Three servo motors drive a robot's wrist from the rear of its forearm. One plate carries them.

Datum: axis of the top motor; positions are (down, sideways) in mm.
- Motors at 0, 125 and 250 down. Each: 116 square, 10 mm flange, pilot 95 and 4 high, four M8 on 115, 6.4 kg, 14 N m peak.
- The top motor drives a shaft directly and must be centred. The other two drive belts, on 62.5 mm pulleys that pass through the plate, and must shift 3 mm either way to tension them.
- Forearm's rear face: 424 x 148, from 99 above the datum. M8 threads at (-60, ±54), (63, ±60), (187, ±60), (260, ±60); 8 mm dowels at (0, ±61), standing 8 into the plate.
- A 1 mm sheet covers the inner face, held by M4 at 62.5 and 187.5 down.
- 1,000 a year.

A flat plate in 6061-T6, 420 x 148 x 15 mm, suits this. The blank is laser cut; the seats are then milled, as a laser cannot hold a pilot bore.

The top motor sits in a 95 mm bore with four tapped M8. The dowels lie level with its axis. One enters a round hole and the other a slot 2 mm longer than wide, so their distance may scatter without jamming.

The other two motors slide. Their pilots run in shallow slots and their pulleys pass through 72 mm ones. Loose nuts sit in slots 9 mm deep on the inner face, where the cover sheet shuts them in; the motors can then be tightened from behind alone. Under each nut 6 mm of plate remains.

Peak belt force is 14 N m / 31.8 mm = 440 N, which the friction of four M8 screws holds easily. They must not get their usual 25 N m, though: each nut bears only on the two edges of an 8.5 mm slot, about 17 mm², and 15.6 kN would press on them with 920 MPa, where 6061-T6 yields at 276. Tighten the sliding motors' screws to 6 N m, with thread locker. Each then pulls 6 N m / (0.2 x 8 mm) = 3.75 kN, which is 220 MPa under its nut, and at a friction of 0.15 the four hold 2.2 kN, five times the belt force.

The eight forearm screws are sunk 8 mm, so their heads stay flush.

The model, in CadQuery:

```python
"""Motor plate. The origin lies on its inner face, 145 below the top motor's axis; x points up and z toward the motors.
Motor 6 is the top one; 5 and 4 follow below it."""

import math
import cadquery as cq

ELBOW_UP = 145  # origin to the top motor's axis
SLIP, EASY = 0.04, 0.1  # play of a dowel and of a motor's pilot, each in its slot
SNUG = 0.01
DOWEL_TRAVEL = 2  # a dowel's slot is so much longer than wide
MOTOR_PLATE, MOTOR_PLATE_T, MOTOR_PLATE_Z = (420, 148, 48), 15, 32  # length, width and corner; thickness; its middle
MOTOR_PITCH = 125
MOTOR_Z = {6: ELBOW_UP, 5: ELBOW_UP - MOTOR_PITCH, 4: ELBOW_UP - 2 * MOTOR_PITCH}
TAKE_UP, NUT_POCKET = 6, 9  # motors 4 and 5 slide so far in their slots, to slacken and tension the belts; their nuts lie so deep


def polar(r, angle):
    return r * math.cos(math.radians(angle)), r * math.sin(math.radians(angle))


def circle_of(count, d, first=0):
    return [polar(d / 2, first + 360 * k / count) for k in range(count)]


LEAD = 0.5  # lead-in chamfer of the pilot bore
MOTOR_CIRCLE, MOTOR_PILOT = 115, 95  # FF115
DOWEL = 8

PLATE_BOLTS = [(z, way * y) for z, y in ((205, 54), (82, 60), (-42, 60), (-115, 60)) for way in (-1, 1)]
MOTOR_BOLTS = circle_of(4, MOTOR_CIRCLE, 45)
SLIDING_MOTORS = [(MOTOR_Z[axis], 0) for axis in (4, 5)]
SLIDING_BOLTS = [(MOTOR_Z[axis] + x, y) for axis in (4, 5) for x, y in MOTOR_BOLTS]
KEEPER_SCREWS = [(MOTOR_Z[axis] + MOTOR_PITCH / 2, 0) for axis in (4, 5)]


def drill(d, depth, pilot, deep, point=0.18):
    """A blind hole into the inner face: d wide to depth, then the drilled pilot hole with its point, in diameters."""
    return (
        cq.Workplane("XZ")
        .polyline([
            (0, -0.5), (d / 2, -0.5), (d / 2, depth), (pilot / 2, depth),
            (pilot / 2, deep), (0, deep + point * pilot),
        ])
        .close()
        .revolve(360, (0, 0), (0, 1))
    )


inner = cq.Workplane("XY")
outer = cq.Workplane("XY", origin=(0, 0, MOTOR_PLATE_T))

length, width, corner = MOTOR_PLATE
plate = (
    cq.Workplane("XY")
    .center(MOTOR_PLATE_Z, 0)
    .rect(length, width)
    .extrude(MOTOR_PLATE_T)
    .edges("|Z")
    .fillet(corner)
)

# motor pilot
plate = (
    plate.copyWorkplane(outer)
    .pushPoints([(MOTOR_Z[6], 0)])
    .hole(MOTOR_PILOT)
    .faces(">Z")
    .edges(cq.selectors.RadiusNthSelector(0))
    .chamfer(LEAD)
)

# pulley slots and pilot slots
plate = plate.copyWorkplane(outer).pushPoints(SLIDING_MOTORS).slot2D(72 + TAKE_UP, 72).cutThruAll()
plate = (
    plate.copyWorkplane(outer)
    .pushPoints(SLIDING_MOTORS)
    .slot2D(MOTOR_PILOT + EASY + TAKE_UP, MOTOR_PILOT + EASY)
    .cutBlind(-4.5)
)

# screw slots and nut slots
plate = plate.copyWorkplane(outer).pushPoints(SLIDING_BOLTS).slot2D(8.5 + TAKE_UP, 8.5).cutThruAll()
plate = (
    plate.copyWorkplane(inner)
    .pushPoints(SLIDING_BOLTS)
    .slot2D(13.2 + TAKE_UP + 6, 13.2)
    .cutBlind(NUT_POCKET)
)

# dowel slot, which holds a dowel by its flanks only and points at the other dowel
slot_w = DOWEL + SNUG + SLIP
plate = (
    plate.copyWorkplane(inner)
    .pushPoints([(ELBOW_UP, -61)])
    .slot2D(slot_w + DOWEL_TRAVEL, slot_w, 90)
    .cutBlind(9)
)

# forearm screws
plate = plate.copyWorkplane(outer).pushPoints(PLATE_BOLTS).cboreHole(9, 14, MOTOR_PLATE_T - 7)

# motor 6
plate = (
    plate.copyWorkplane(outer)
    .pushPoints([(MOTOR_Z[6] + x, y) for x, y in MOTOR_BOLTS])
    .hole(8)
)

# nut keeper
for x, y in KEEPER_SCREWS:
    plate = plate.cut(drill(4, 10, 3.3, 11.75).translate((x, y, 0)))

# dowel
plate = plate.cut(drill(DOWEL, 9, DOWEL - 0.2, 9.55).translate((ELBOW_UP, 61, 0)))

result = plate
```
